The hinged lid over a pool robot's filter well; places are (x, y, z) in mm. The deck around it is at z 180, 296 wide, with its front edge at y −134. A fixed cover begins at y 48, crown at z 214, and the lid continues its shape. The well's mouth is 258x136 with 14 mm corners at (0, −37), with a 7 mm flange at z 180; its rear rim arches to z 204.5. Suction up to 0.07 bar pulls the lid down. Two arms bring 2.9 mm screws at x ±119 ±4.8, y 37.5, seating at z 188; the hinge axis is y 86, z 188, and the lid opens 104 degrees. A sprung hook, underside z 171.9, nose at y −126.3, waits below a slot 32.4x7.2 at (0, −126.4). Sprung studs push up at (±39, −122), from z 180 to 184. A float tray hangs from 3.5 mm screws at (±61.5, −45), seating at z 187; it spans x ±93 and y −90 to 0, and its float reaches up to z 192. Make 30,000 a year for outdoor use.

Suction gives me the seal. Over 258 x 136 mm, 0.07 bar is about 245 N, so a plain moulded rim pressed onto the well's flange will do, and no gasket has to be kept clean. The rim is 1.5 mm wide at its foot and follows the arch at the rear.

The shell is ASA for the sun, 2.5 mm thick at the crown and about 2.2 mm on the front slope, and its dome and inner ribs carry the load. At the shallow front the skin would run out to a feather edge that cannot fill, so it ends in a 0.7 mm land.

A tongue 31 mm wide and 2.3 mm thick goes down through the slot. Its barb stands 2.6 mm forward with its upper face at z 171.8, and overlaps the hook by 2.3 mm. The barb is an undercut, so the mould has a slide there.

Four bosses take the arm screws and two the tray's. The tray's two holes are 15.5 mm deep, which leaves 2.3 mm of skin over their ends; at 17 mm only about 0.8 mm would be left. The screws go in 11 mm. Short ribs stand right over the sprung studs, so the studs push on ribs and not on bare skin. Two slots near the crown let out trapped air.

The part in CadQuery (millimetres):

```python
"""Lid."""

import math
import cadquery as cq

WALL = 2.5
DRAFT = 0.6
SLOPE = math.tan(math.radians(DRAFT))
COVE = WALL / 2
BOSS_D = 7.5
PILOT_D = 2.8
SMALL_BOSS_D = 6.5
SMALL_PILOT_D = 2.3
DECK_Z, DECK_HALF, DECK_FRONT, DECK_REAR = 180, 148, -134, 162
DECK_CORNERS, DECK_BOW = (33, 45), 850
DOME_H, CROWN_HALF, CROWN_FRONT, CROWN_REAR = 34, 62, 41, 131
TOP_Z = DECK_Z + DOME_H
LID_REAR = 46
VENT_SIZE = (10, 3.5)
LID_VENTS = ((15, 22),)
HINGE_Y = 86
HINGE_Z = 188
ARM_X = 119
ARM_W = 22
ARM_IN = 43
ARM_SCREW_R = 48.5
ARM_SCREW_X = 4.8
LID_PLATE_HALF = 93
LID_PLATE_FRONT = -90
LID_PLATE_REAR = 0
LID_PLATE_Z = 178
LID_SCREW_X, LID_SCREW_Y, LID_BOSS_Z, LID_FLOAT_T, LID_RIB_Y = 61.5, -45, 187, 12, -42
TONGUE_HALF, TONGUE_Y, TONGUE_TIP, BARB_Z, BARB = 15.5, -126, 167.5, 171.8, 2.6
LIFTER_X = 39
LIFTER_Y = -122
FILTER_Y = -37
FILTER_WALL = 2
WELL_TOP = (129, 68)
ARCH_HALF = 121
ARCH_H = 33
ARCH_Z = 171.5


def cos(degrees):
    return math.cos(math.radians(degrees))


def sin(degrees):
    return math.sin(math.radians(degrees))


def outline(half, front, rear, corners, bow, z):
    """A plan with round corners (front, rear); bow is the radius of a bowed front."""
    r, back = corners
    turn = math.degrees(math.asin((half - r) / (bow - r)))
    centre = front + bow - (bow - r) * cos(turn)
    nose = (half - r + r * sin(turn), centre - r * cos(turn))
    bend = (half - r + r * sin(45), centre - r * cos(45))
    heel = (half - back + back * sin(45), rear - back + back * cos(45))
    side, flank, tail = (half, centre), (half, rear - back), (half - back, rear)
    left = lambda p: (-p[0], p[1])
    return (
        cq.Workplane("XY", origin=(0, 0, z))
        .moveTo(*left(nose))
        .threePointArc((0, front), nose)
        .threePointArc(bend, side)
        .lineTo(*flank)
        .threePointArc(heel, tail)
        .lineTo(*left(tail))
        .threePointArc(left(heel), left(flank))
        .lineTo(*left(side))
        .threePointArc(left(bend), left(nose))
        .close()
        .val()
    )


def facing(x, y, z0, z1):
    """A level workplane at z0 that looks toward z1."""
    return cq.Workplane(cq.Plane((x, y, z0), (1, 0, 0), (0, 0, math.copysign(1, z1 - z0))))


def block(x0, x1, y0, y1, z0, z1, draft=DRAFT):
    """A rib or pocket from its root at z0 to its tip at z1."""
    return (
        facing((x0 + x1) / 2, (y0 + y1) / 2, z0, z1)
        .rect(x1 - x0, y1 - y0)
        .extrude(abs(z1 - z0), taper=draft)
    )


def rib(x0, x1, y0, y1, z0, z1):
    """The same, with its sizes at the tip."""
    grow = abs(z1 - z0) * SLOPE
    return block(min(x0, x1) - grow, max(x0, x1) + grow, min(y0, y1) - grow, max(y0, y1) + grow, z0, z1)


def cone(x, y, z0, z1, d0, d1):
    return cq.Solid.makeCone(d0 / 2, d1 / 2, abs(z1 - z0), cq.Vector(x, y, z0), cq.Vector(0, 0, math.copysign(1, z1 - z0)))


def post(x, y, z0, z1, d):
    """A boss from its root at z0 to its tip at z1, where it is d across."""
    return cq.Workplane(obj=cone(x, y, z0, z1, d + 2 * SLOPE * abs(z1 - z0), d))


def inside_corner(solid, edge):
    """Whether an edge is a sharp inside corner of the solid."""
    faces = [f for f in solid.Faces() if any(edge.isSame(e) for e in f.Edges())]
    if len(faces) != 2:
        return False
    middle = edge.positionAt(0.5)
    first, second = (f.normalAt(middle) for f in faces)
    if math.degrees(first.getAngle(second)) <= 30:
        return False
    return solid.isInside(middle + (first - second) * 0.05)


def pilot(x, y, mouth, floor, d):
    """The core hole of a tapping screw, with its lead-in."""
    way, wide = math.copysign(0.5, floor - mouth), d + 0.1
    hole = cq.Workplane(obj=cone(x, y, mouth, floor, wide, wide - 2 * SLOPE * abs(floor - mouth)))
    return hole.union(cone(x, y, mouth, mouth + way, d + 1, d))


def dome(depth=0.0):
    """The lid and the fixed cover behind it as one solid, depth under their outer face; a room reaches under the deck's top."""
    sections = []
    for k in range(11):
        angle = 7 + 7.5 * k
        rise, run = (sin(angle) - sin(7)) / (sin(82) - sin(7)), (cos(7) - cos(angle)) / (cos(7) - cos(82))
        nose = run ** 0.78
        mix = lambda a, b, share=run: a + (b - a) * share
        sections.append(outline(
            mix(DECK_HALF - depth, CROWN_HALF),
            mix(DECK_FRONT + 1.4 * depth, CROWN_FRONT, nose),
            mix(DECK_REAR - depth, CROWN_REAR),
            (mix(DECK_CORNERS[0] - depth, 34, nose) + 22 * sin(180 * nose), mix(DECK_CORNERS[1] - depth, 18)),
            mix(DECK_BOW, 400, nose),
            mix(DECK_Z - 0.3 * depth, TOP_Z - depth, rise),
        ))
    return cq.Workplane(obj=cq.Solid.makeLoft(sections))


def well(grow, z0, z1):
    """The well's mouth, grown outward, raised or sunk from z0 to z1."""
    plan = (
        cq.Sketch()
        .rect(2 * (WELL_TOP[0] + grow), 2 * (WELL_TOP[1] + grow))
        .vertices()
        .fillet(14 + grow)
    )
    return facing(0, FILTER_Y, z0, z1).placeSketch(plan).extrude(abs(z1 - z0), taper=DRAFT)


def arch(y0, y1):
    """What lies under the arched rear rim of the well."""
    return cq.Workplane("XZ", origin=(0, y1, ARCH_Z)).ellipse(ARCH_HALF, ARCH_H).extrude(y1 - y0)


WELL_REAR = FILTER_Y + WELL_TOP[1]
LID_EDGE_Z = DECK_Z + 0.3
LID_LAND = 0.7  # the shallow front ends in a land, where a feather edge would not fill
LID_FLOAT_TOP = LID_PLATE_Z + FILTER_WALL + LID_FLOAT_T
ARM_SCREWS = [(s * ARM_X + x, HINGE_Y - ARM_SCREW_R) for s in (-1, 1) for x in (-ARM_SCREW_X, ARM_SCREW_X)]
RIM_RIBS = [(x, FILTER_Y - WELL_TOP[1] + y) for x, y in ((-121, 1.3), (0, 0), (121, 1.3))]


def behind_lid():
    return block(-170, 170, LID_REAR, 190, TOP_Z + 6, DECK_Z - 2)


def make_lid():
    mid_wall = dome(WALL / 2)

    # it lands on the well's flange and arch, and the suction draws it tight
    rim = (
        well(2.9, TOP_Z, DECK_Z + 3.5)
        .union(well(1.5, DECK_Z + 5, DECK_Z))
        .cut(well(0, DECK_Z - 1, DECK_Z + DOME_H + 1))
        .cut(arch(WELL_REAR - 6, WELL_REAR + 6))
    )

    pieces = [rib(x - 0.6, x + 0.6, y - 3.4, y - 0.9, TOP_Z, DECK_Z + 0.8) for x, y in RIM_RIBS]
    for s in (1, -1):
        pieces += [
            # end walls beside the arms
            rib(s * (ARM_X + ARM_W / 2 + 1.6), s * DECK_HALF, LID_REAR - 1.8, LID_REAR - 0.4, TOP_Z, LID_EDGE_Z),
            post(s * LID_SCREW_X, LID_SCREW_Y, TOP_Z, LID_BOSS_Z, BOSS_D),
        ]
    pieces += [post(x, y, TOP_Z, HINGE_Z, SMALL_BOSS_D) for x, y in ARM_SCREWS]
    pieces += [rib(x - 1, x + 1, WELL_REAR + 0.6, HINGE_Y - ARM_IN - 0.5, TOP_Z, HINGE_Z) for x, y in ARM_SCREWS]
    for s in (1, -1):
        pieces += [
            rib(s * (LID_PLATE_HALF + 1), s * (WELL_TOP[0] + 0.5), LID_RIB_Y - 0.7, LID_RIB_Y + 0.7, TOP_Z, DECK_Z + 6),
            # air passes between them to the vents
            rib(s * 18, s * (LID_PLATE_HALF + 2), LID_RIB_Y - 0.7, LID_RIB_Y + 0.7, TOP_Z, LID_FLOAT_TOP),
            rib(s * (LIFTER_X - 0.7), s * (LIFTER_X + 0.7), LIFTER_Y - 5, LIFTER_Y + 5, TOP_Z, DECK_Z + 0.6),
        ]
    pieces += [
        rib(-0.7, 0.7, -105.5, LID_PLATE_REAR, TOP_Z, LID_FLOAT_TOP),
        rib(-0.7, 0.7, -105.5, LID_PLATE_FRONT - 1, TOP_Z, DECK_Z + 3),
        rib(-TONGUE_HALF, TONGUE_HALF, TONGUE_Y, TONGUE_Y + 2.3, DECK_Z + 10, TONGUE_TIP),
        rib(-TONGUE_HALF, TONGUE_HALF, TONGUE_Y - BARB, TONGUE_Y + 1, DECK_Z + 10, LID_EDGE_Z),
    ]
    inside = pieces[0]
    for piece in pieces[1:]:
        inside = inside.union(piece)
    inside = inside.intersect(mid_wall.union(block(-140, 140, -128.8, 40, TONGUE_TIP - 1, DECK_Z + 2, 0)))

    below = cq.Workplane("XY", origin=(0, 0, LID_EDGE_Z + LID_LAND)).rect(500, 500).extrude(-20)
    lid = dome().cut(below)
    land = cq.Solid.extrudeLinear(lid.faces("<Z").val(), cq.Vector(0, 0, -LID_LAND))
    lid = lid.union(land).cut(dome(WALL)).cut(behind_lid()).union(rim.intersect(mid_wall))

    solid = lid.solids().val()
    lid = (
        lid.edges()
        .filter(lambda e: e.positionAt(0.5).z > DECK_Z + 3.6 and inside_corner(solid, e))
        .fillet(COVE)
    )
    lid = lid.union(inside)

    barb = (
        cq.Workplane("YZ")
        .polyline([
            (TONGUE_Y + 1, BARB_Z),
            (TONGUE_Y - BARB, BARB_Z),
            (TONGUE_Y - BARB, BARB_Z - 0.8),
            (TONGUE_Y, TONGUE_TIP),
            (TONGUE_Y + 1, TONGUE_TIP),
        ])
        .close()
        .extrude(TONGUE_HALF - 0.5, both=True)
    )
    vents = (
        cq.Workplane("XY", origin=(0, 0, TOP_Z - 8))
        .pushPoints([(s * x, y) for x, y in LID_VENTS for s in (1, -1)])
        .slot2D(*VENT_SIZE)
        .extrude(9)
    )
    lid = lid.union(barb).cut(vents)

    for x in (-LID_SCREW_X, LID_SCREW_X):
        lid = lid.cut(pilot(x, LID_SCREW_Y, LID_BOSS_Z, LID_BOSS_Z + 15.5, PILOT_D))
    room = dome(WALL - 0.3)
    for x, y in ARM_SCREWS:
        lid = lid.cut(pilot(x, y, HINGE_Z, TOP_Z, SMALL_PILOT_D).intersect(room))
    return lid


result = make_lid()
```
